This pinion drives a toy car's wheel from a steel shaft. Datum: the shoulder on the shaft, 4.5 mm across, z outward. Beyond the shoulder the shaft is a hexagon, 3 mm across flats and 6.3 mm long. Nothing else keeps the pinion from sliding off.

It meshes with an acetal gear in the wheel: 38 teeth, module 0.8, 20°, shift −0.3 module, centres 20 mm apart, teeth from z 0.7 to 5.7 mm. The gear moves with its wheel by up to 0.3 mm either way. The wheel turns once for every 3.17 turns of the shaft. A shroud about the wheel's axis, 26.4 mm in radius, surrounds both gears, and the wheel's web comes as near as z 7.8.

A reversal at speed puts 0.2 N m on the wheel, which is 0.063 N m here. Carpet dust is mostly kept out and the teeth are greased. Volume is 100,000 a year.

38 / 3.17 gives 12 teeth. A shift of +0.3 module avoids undercut and suits the gear's −0.3 at 20 mm centres. The tip radius is 5.84 mm, so the pinion reaches 25.84 mm from the wheel's axis and clears the shroud.

It is 6.3 mm long, the full hexagon. That covers the wheel gear's 5 mm face at both ends of its float. The tooth force is 0.2 / 0.0152 = 13 N, about 11 MPa on 5 mm with a form factor of 0.3. I mould it in PA6, which takes shocks and runs well against acetal.

The hexagon carries the torque, so the press fit only has to stop the pinion from walking off. The bore is 2.9 mm across flats, 0.1 mm under the shaft, with 2.4 mm of plastic from its corners to the tooth roots. A cone at the mouth guides it on, down to the shoulder.

CAD program (CadQuery, mm):

```python
"""Output pinion. Pressed on the shaft's outer hexagon, down to its shoulder."""

from math import acos, cos, pi, radians, sin, tan
import cadquery as cq

LEAD_IN = 0.4
THIRD = (0.8, 12, 38)
PRESSURE_ANGLE, SHIFT, BACKLASH = 20, 0.3, 0.2  # shift and backlash in modules
HEX_PRESS = 0.1
OUTPUT_PINION_FACE = 6.3
SHAFT_HEX = 3


def gear_outline(stage, pinion):
    """The involute teeth of a stage's pinion or wheel, with round roots; one tooth points along x."""
    module, teeth, shift = stage[0], stage[1 if pinion else 2], SHIFT if pinion else -SHIFT
    angle, pitch_r = radians(PRESSURE_ANGLE), module * teeth / 2
    base_r, tip_r, root_r = pitch_r * cos(angle), pitch_r + module * (1 + shift), pitch_r - module * (1.25 - shift)
    start_r = max(base_r, root_r + 0.35 * module)
    involute = lambda a: tan(a) - a
    half = lambda r: (pi / 2 + 2 * shift * tan(angle) - BACKLASH / 2) / teeth + involute(angle) - involute(acos(base_r / r))
    polar = lambda r, a: (r * cos(a), r * sin(a))
    mid_r, step = (start_r + tip_r) / 2, 2 * pi / teeth
    outline = cq.Workplane("XY").moveTo(*polar(start_r, -half(start_r)))
    for a in (k * step for k in range(teeth)):
        outline = (
            outline
            .threePointArc(polar(mid_r, a - half(mid_r)), polar(tip_r, a - half(tip_r)))
            .lineTo(*polar(tip_r, a + half(tip_r)))
            .threePointArc(polar(mid_r, a + half(mid_r)), polar(start_r, a + half(start_r)))
            .threePointArc(polar(root_r, a + step / 2), polar(start_r, a + step - half(start_r)))
        )
    return outline.close()


def hex_bore(flats, depth):
    """A hexagonal bore with a lead-in at its mouth (z = 0)."""
    mouth_r = flats / 2 + LEAD_IN
    lead_in = (
        cq.Workplane("XZ")
        .polyline([(0, 0), (mouth_r, 0), (mouth_r - 2 * LEAD_IN, 2 * LEAD_IN), (0, 2 * LEAD_IN)])
        .close()
        .revolve(360, (0, 0), (0, 1))
    )
    return cq.Workplane("XY").polygon(6, flats / cos(pi / 6)).extrude(depth).union(lead_in)


result = (
    gear_outline(THIRD, True)
    .extrude(OUTPUT_PINION_FACE)
    .cut(hex_bore(SHAFT_HEX - HEX_PRESS, OUTPUT_PINION_FACE))
)
```
